A spring in a cylinder helps to hold up a robot arm. The part wanted here joins the piston under the spring to the eye on the arm.

Distances are from the cylinder's lower pivot:

- The upper pivot moves between 526 and 642. The eye is steel, with a flat 37 short of its pivot, and is joined permanently.
- The cylinder's floor is at 75, and its lid ends at 486.
- A bronze bush of 30.1 bore, 30 long, guides the part in the lid.
- The spring is 320 long when free and seats under the lid at 406. It must always be compressed by 30 or more, and never be shorter than 145.
- The piston is 15 thick with a 20.5 bore; its M20 locknut is 24 high.
- Pull: up to 3.1 kN. 20 a year.

The spring pushes the piston away from the lid, so this rod is only ever pulled, and buckling doesn't matter. The bush sets its diameter at 30.

Length follows from the shortest position. A shank of 367 puts the piston's spring face at 526 − 37 − 367 = 122, which leaves the spring 284 long, compressed by 36. Below it, the 42 long M20 end holds piston and nut with 3 to spare, and ends 5 above the cylinder's floor. At full stretch the spring still has 168.

At the threaded end, 3.1 kN over about 245 mm² is 13 MPa. The weld to the eye has less. At the shortest position only 526 − 37 − 486 = 3 is left between eye and lid, and a usual fillet would run into the bush, so the weld just fills the rod's 2 mm chamfer and is dressed flush. That ring is about 176 mm², which makes 18 MPa. So strength doesn't choose the steel. The weld to the eye does, and S355 bright bar welds well where a hardened rod would not. The bar is turned and threaded at one end, then ground for the bush. The shoulder between 20 and 30 seats the piston.

The part in build123d (millimetres):

```python
"""Balancer rod. z = 0 is the shoulder that seats the piston, and +z points to the eye."""

from build123d import *

PISTON_ROD_D = 30
PISTON_ROD_L = 367
PISTON_THREAD_L = 42


def half_section(*corners):
    """The section (r, z) of a round piece; a third number chamfers that corner."""
    with BuildSketch(Plane.XZ) as sketch:
        Polygon(*[c[:2] for c in corners], align=None)
        for r, z, size in [c for c in corners if len(c) > 2]:
            chamfer(sketch.vertices().sort_by_distance((r, z, 0))[0], size)
    return sketch.sketch


with BuildPart() as part:
    revolve(half_section((0, -PISTON_THREAD_L), (10, -PISTON_THREAD_L, 1.5), (10, 0), (PISTON_ROD_D / 2, 0, 0.5), (PISTON_ROD_D / 2, PISTON_ROD_L, 2), (0, PISTON_ROD_L)))

result = part.part
```
